At the top of its incline a conveyor bends level again. This plate belongs to the level head section and hinges it on the incline's side, set at 25 to 45 degrees. 300 a year.

Datum: hinge axis; x negative toward the discharge, z up.
- Hinge pin: 12 mm.
- Head rail: from x = -62 on, z = -78 to 107, outer face against the plate. M6 thread at (-118, 80), M8 at (-78, 0). Two 10 mm steel pins stand 2.8 mm out of it, at (-80, 19) and (-162, -63).
- Wall filler: M6 threads at (-47, 74) and (0, 74).
- Return wheel's axle: M6 at (-30, -72).
- Lever stud on the incline: M8, at 100 mm radius, 25 to 45 degrees below +x. Its nut has radial ridges 0.75 degrees apart, at radii 82 to 88 and 112 to 118. Between these, a 23 mm brake lining round the stud rubs on each face of the plate.
- Load: the head's weight and 25 kg at 795 mm, together 163 N m on this plate.

163 N m at 100 mm means 1.6 kN at the lever, more than I want to trust to friction. The inner face therefore gets milled vees, 0.8 mm deep and 0.75 degrees apart, in two bands that take the nut's ridges. An 8.5 mm curved slot lets the stud travel, and its ends limit the bend.

The same moment has to pass into the head rail. Screws in clearance holes could slip, so the rail's two pins carry it. They are 116 mm apart, which gives 1.4 kN each. One sits in a round seat of 10.1 mm; the other seat is 1 mm longer toward the first, so the pair can't jam. Both seats are 3 mm deep and closed, and the plate keeps the pins in.

That leaves 1 mm behind the seats in a 4 mm plate of S235. It is laser-cut as a disc of 120 mm radius, which just holds the outer vees, joined to a rectangle over the rail's end.

The model, in build123d:

```python
"""Crest plate near."""

import math
from build123d import *

SLOPE = 29
BEND_MIN, BEND_MAX = 25, 45  # degrees between incline and head
RAIL_UP = 107
RAIL_DOWN = 78
ROLLER_D = 80
ROLLER_R = ROLLER_D / 2
JOURNAL_D = 12
WHEEL_D = 60
BELT_T = 2
WHEEL_Z = ROLLER_R + BELT_T + WHEEL_D / 2
RETURN_X = math.ceil(WHEEL_Z * math.tan(math.radians(BEND_MAX / 2)))  # the return wheels stay on the bisector of the sharpest bend
PLATE_T = 4
CREST_R, CREST_END = 120, -175
CREST_SCREW, CREST_BOLT = (-118, 80), (-78, 0)
SHEAR_PINS = [(-80, 19), (-162, -63)]  # they carry the head on the crest plates
SHEAR_D = 10
SHEAR_SEAT = 3
SHEAR_PLAY = 0.1
SHEAR_SLOT = 1
FILLER_SCREWS = [(-47, 74), (0, 74)]
LOCK_R = 100  # from the hinge axis to the clamping lever
NOTCH_STEP, NOTCH_DEPTH = 0.75, 0.8  # degrees between the vees that keep the head's angle; they leave no flats
RIDGE_NUT_L = 36
NECK_W = 7.8
NECK_GAP = 24
NOTCH_RS = [LOCK_R + s * (RIDGE_NUT_L + NECK_GAP) / 4 for s in (-1, 1)]  # two bands, with the brake's smooth track between them
NOTCH_L = (RIDGE_NUT_L - NECK_GAP) / 2 + 0.5
LOW = (Align.CENTER, Align.CENTER, Align.MIN)


def polar(r, angle, centre=(0, 0)):
    return centre[0] + r * math.cos(math.radians(angle)), centre[1] + r * math.sin(math.radians(angle))


def side(y):
    """A sketch plane in x and z; a negative amount extrudes it toward +y."""
    return Plane.XZ.offset(-y)


def span(x0, x1, y0, y1, radius=0, mode=Mode.ADD):
    """A rectangle by its edges, in the open sketch."""
    with Locations(((x0 + x1) / 2, (y0 + y1) / 2)):
        if radius:
            RectangleRounded(abs(x1 - x0), abs(y1 - y0), radius, mode=mode)
        else:
            Rectangle(abs(x1 - x0), abs(y1 - y0), mode=mode)


def outline(*points, mode=Mode.ADD):
    """A polygon in the open sketch."""
    area = sum(a[0] * b[1] - a[1] * b[0] for a, b in zip(points, points[1:] + points[:1]))
    Polygon(*(points if area > 0 else points[::-1]), align=None, mode=mode)


def discs(spots, d, mode=Mode.SUBTRACT):
    with Locations(*spots):
        Circle(d / 2, mode=mode)


def arc_slot(centre, r, start, end, width):
    """A curved slot in the open sketch."""
    a, b, c = (polar(r, angle, centre) for angle in (start, (start + end) / 2, end))
    SlotArc(Edge.make_three_point_arc(a, b, c), width, mode=Mode.SUBTRACT)


def corners(sketch, *spots):
    return [min(sketch.vertices(), key=lambda v: math.dist((v.X, v.Y), spot)) for spot in spots]


AXIS = [(0, 0)]


def notch_angles(lowest, highest, drawn=SLOPE):
    """Angles round a hinge, in steps from the one drawn: the slopes that can be set, and on for the width of the nut's neck."""
    spare = math.degrees(NECK_W / (2 * LOCK_R - RIDGE_NUT_L))
    first, last = math.floor((lowest - spare - drawn) / NOTCH_STEP), math.ceil((highest + spare - drawn) / NOTCH_STEP)
    return [-drawn - k * NOTCH_STEP for k in range(first, last + 1)]


def serration(angles, face, mode):
    """Radial vees that stand on a face, round its origin, in the open part."""
    half = NOTCH_L / 2
    with BuildPart(mode=Mode.PRIVATE) as vee:
        with BuildSketch(Plane.YZ):
            outline((-NOTCH_DEPTH, 0), (NOTCH_DEPTH, 0), (0, NOTCH_DEPTH))
        extrude(amount=half, both=True)
        with Locations((-half, 0), (half, 0)):
            Cone(NOTCH_DEPTH, 0, NOTCH_DEPTH, align=LOW)
    with Locations(*[face * Rot(0, 0, angle) * Pos(r, 0) for angle in angles for r in NOTCH_RS]):
        add(vee.part, mode=mode)


RETURN_AT = (-RETURN_X, -WHEEL_Z)
CREST_NOTCHES = notch_angles(BEND_MIN, BEND_MAX)


def shear_seats():
    """For the shear pins: a round seat, and one that is long toward it."""
    (x0, z0), (x1, z1) = SHEAR_PINS
    d = SHEAR_D + SHEAR_PLAY
    with BuildSketch() as seats:
        discs([(x0, z0)], d, Mode.ADD)
        with Locations((x1, z1)):
            SlotCenterToCenter(SHEAR_SLOT, d, rotation=math.degrees(math.atan2(z1 - z0, x1 - x0)))
    return seats.sketch


with BuildPart() as plate:
    with BuildSketch(side(0)) as flat:
        Circle(CREST_R)
        span(CREST_END, 0, -RAIL_DOWN, RAIL_UP)
        fillet(corners(flat, (CREST_END, RAIL_UP), (CREST_END, -RAIL_DOWN)), 4)
        discs(AXIS, JOURNAL_D + 0.2)
        discs([CREST_SCREW, *FILLER_SCREWS], 6.6)
        discs([CREST_BOLT], 8.5)
        discs([RETURN_AT], 6.2)
        arc_slot((0, 0), LOCK_R, -BEND_MAX, -BEND_MIN, 8.5)
    extrude(amount=PLATE_T / 2, both=True)
    extrude(side(PLATE_T / 2) * shear_seats(), amount=SHEAR_SEAT, dir=(0, -1, 0), mode=Mode.SUBTRACT)
    serration(CREST_NOTCHES, side(PLATE_T / 2).location, Mode.SUBTRACT)

result = plate.part
```
